Three upright legs carry the steering column, pedals and console of an open two-seat chassis, in reach of hands and rain. Each stands on the floor plate; 211 mm above it an M8 bolt, running fore and aft, clamps the leg against a cross beam in front, and 401 mm above it, on the leg's middle line, begins the flat underside of a 25 mm wide arm that rises toward the driver at 41°. A driver who pulls himself forward by the hand wheel with 400 N bends the leg nearest the column by 125 Nm at the bolt. Flat plates and brackets also join the legs; 300 legs a year.

Plates, arm and brackets are welded to the leg's faces, so a square tube suits better than a round one. I take 25 x 25 x 2 mm, as wide as the arm. Stainless 304 can stay unpainted where hands rub it.

The weakest place is the bolt hole, since it cuts the front and rear walls, which carry the bending. With the hole counted as empty, 125 Nm gives about 175 MPa, below the 205 MPa or so at which 304 begins to yield.

The hole is 12.1 mm, more than the bolt needs, because a 12 mm spacer tube is welded into it. Without one, the bolt would squeeze the 2 mm walls together.

The foot is cut square to stand on the floor. The top is cut at 41°, so the arm lies flat on it for welding. Two saw cuts and one drilled hole make the part.

The model, in CadQuery:

```python
"""Support leg. x runs up it from the road, so its foot on the floor plate is at x = 277; y points back, toward the driver."""

from math import cos, radians, tan
import cadquery as cq

CRUSH_TUBE = {8: (12, 1.5), 12: (18, 2.5)}  # welded in and dressed flush where a bolt of that thread passes through a hollow section
CRUSH_HOLE = {d: outside + 0.1 for d, (outside, _) in CRUSH_TUBE.items()}
TUB_END = 493
TUB_BOTTOM = 235
TUB_TOP = 513
POST = 50
PLATE = 2
BEAM_Z = TUB_TOP - POST / 2
CROSS_HIGH = 40
FLOOR_Z = TUB_BOTTOM + CROSS_HIGH + PLATE
SUPPORT_TUBE = 25
SUPPORT_WALL = 2
LEG_Y = -TUB_END + POST + SUPPORT_TUBE / 2
KNEE = cq.Vector(0, -458, 687)
SLOPE = 41
LEG_TOP = KNEE.z + (LEG_Y - KNEE.y) * tan(radians(SLOPE)) - SUPPORT_TUBE / cos(radians(SLOPE))


def box_tube(wide, high, wall, x0, x1):
    """Rectangular tube along x."""
    section = cq.Workplane("YZ", origin=(x0, 0, 0))
    outside = section.rect(wide, high).extrude(x1 - x0).edges("|X").fillet(wall + 1)
    inside = section.rect(wide - 2 * wall, high - 2 * wall).extrude(x1 - x0).edges("|X").fillet(1)
    return outside.cut(inside)


def mitre(body, x, angle):
    """A saw cut through x that moves along the tube as y rises."""
    reach = SUPPORT_TUBE
    run = reach * tan(radians(angle))
    waste = (
        cq.Workplane("XY")
        .polyline([(x - run, -reach), (x + 2 * reach, -reach), (x + 2 * reach, reach), (x + run, reach)])
        .close()
        .extrude(reach, both=True)
    )
    return body.cut(waste)


tube = box_tube(SUPPORT_TUBE, SUPPORT_TUBE, SUPPORT_WALL, FLOOR_Z, LEG_TOP + SUPPORT_TUBE)
tube = mitre(tube, LEG_TOP, SLOPE)
tube = tube.cut(
    cq.Workplane("XZ", origin=(BEAM_Z, 0, 0)).circle(CRUSH_HOLE[8] / 2).extrude(SUPPORT_TUBE, both=True)
)

result = tube
```
